A lever that curls the bucket of a toy excavator. Two stand side by side, astride the stick.

- Datum: the bucket's pivot, a 4 mm bush on which the horn turns; x runs towards the bucket's mouth and y upwards, away from the bucket.
- Cylinder pin: an M3 screw at x = -2.5, y = 31 mm. It is clamped to one horn and only rests in the other, so either must carry the full 19 N.
- The bucket's top plate is 3 mm thick, with its middle at y = 1.5 mm. It has a slot for each horn, 3.25 mm wide, running from its front edge at x = -7.7 mm back to x = -16 mm.
- The horn must pass the cylinder's push into that plate.
- Indoor use, sandy.
- 10,000 a year.

The pin sits 31 mm above the pivot while the joint to the bucket lies 16 mm behind it. A foot along the top plate and an upright leaning back to it connect the three points in one flat piece of laser-cut 3 mm plywood.

The foot is 31.5 mm long and 20 mm high. A slot 3.25 mm high enters from its rear end and stops at x = -16 mm, where it meets the end of the plate's own slot. The two halve into each other, so the plate is gripped above and below over 10 mm, and glue only has to keep them from sliding apart.

The upright is 10 mm wide and leans at 66°, landing over that joint. With all 19 N on one horn, the bending where it meets the foot, 21.3 mm down the upright from the pin, is 19 x 21.3 / (3 x 10² / 6) = 8.1 MPa, which plywood takes.

The jaw above the slot is stressed most, and sets the foot's height. If the bucket jams, the grip must pass on 19 x 29.5 = 560 N mm. Without help from the glue, that presses the plate's two faces with 560 / 6.7 = 84 N each. In a foot 14 mm high the jaw would be only 5.4 mm high, with the upper force 6.3 mm behind the upright's edge, and would see 84 x 6.3 / (3 x 5.4² / 6) = 36 MPa. Birch plywood bears some 40 MPa along its face grain but only about 30 across it, so such a horn could split there. The foot is therefore 20 mm high, centred on the plate: its jaws are 8.4 mm high, the upper force is 7.7 mm behind the upright's edge, and they see 84 x 7.7 / (3 x 8.4² / 6) = 18 MPa, which plywood takes either way of the grain.

The pivot bore is 4.2 mm to turn on the bush; the pin hole is 3.3 mm.

The part in OpenSCAD (millimetres):

```openscad
// Bucket horn.

$fn = 96;

T = 3;  // birch plywood
FIT = 0.25;  // play of a mortise, for wood glue
GAP = 0.3;
CUT = 0.1;  // how far a cut edge may stray
SLOT = T + FIT;
CORNER = 2;
PIVOT = 3 + GAP;
BUSH_D = 4;
BORE = BUSH_D + 2 * CUT;  // where plywood turns on a bush
LONG_STRIP = 33;
HORN_PIN = [-2.5, 31];
HORN_W = 10;
HORN_ANGLE = 66;
HORN_TOE = -26;
HORN_LAP = -16;
HORN_HEEL = 5.5;
HORN_FOOT = 20;  // in a lower foot the jaw above the slot could split

function polar(length, angle) = length * [cos(angle), sin(angle)];

upright = (HORN_PIN.y - T / 2) / sin(HORN_ANGLE);

module foot() {
    translate([HORN_TOE, T / 2 - HORN_FOOT / 2])
        offset(r = 2 * CORNER)
            offset(delta = -2 * CORNER)
                square([HORN_HEEL - HORN_TOE, HORN_FOOT]);
}

module arm() {
    hull()
        for (p = [HORN_PIN, HORN_PIN - polar(upright, HORN_ANGLE)])
            translate(p)
                circle(d = HORN_W);
}

module mortise() {
    translate([HORN_LAP - LONG_STRIP / 2, T / 2])
        square([LONG_STRIP, SLOT], center = true);
}

module horn() {
    linear_extrude(height = T, center = true)
        difference() {
            union() {
                foot();
                arm();
            }
            mortise();
            circle(d = BORE);
            translate(HORN_PIN)
                circle(d = PIVOT);
        }
}

horn();
```
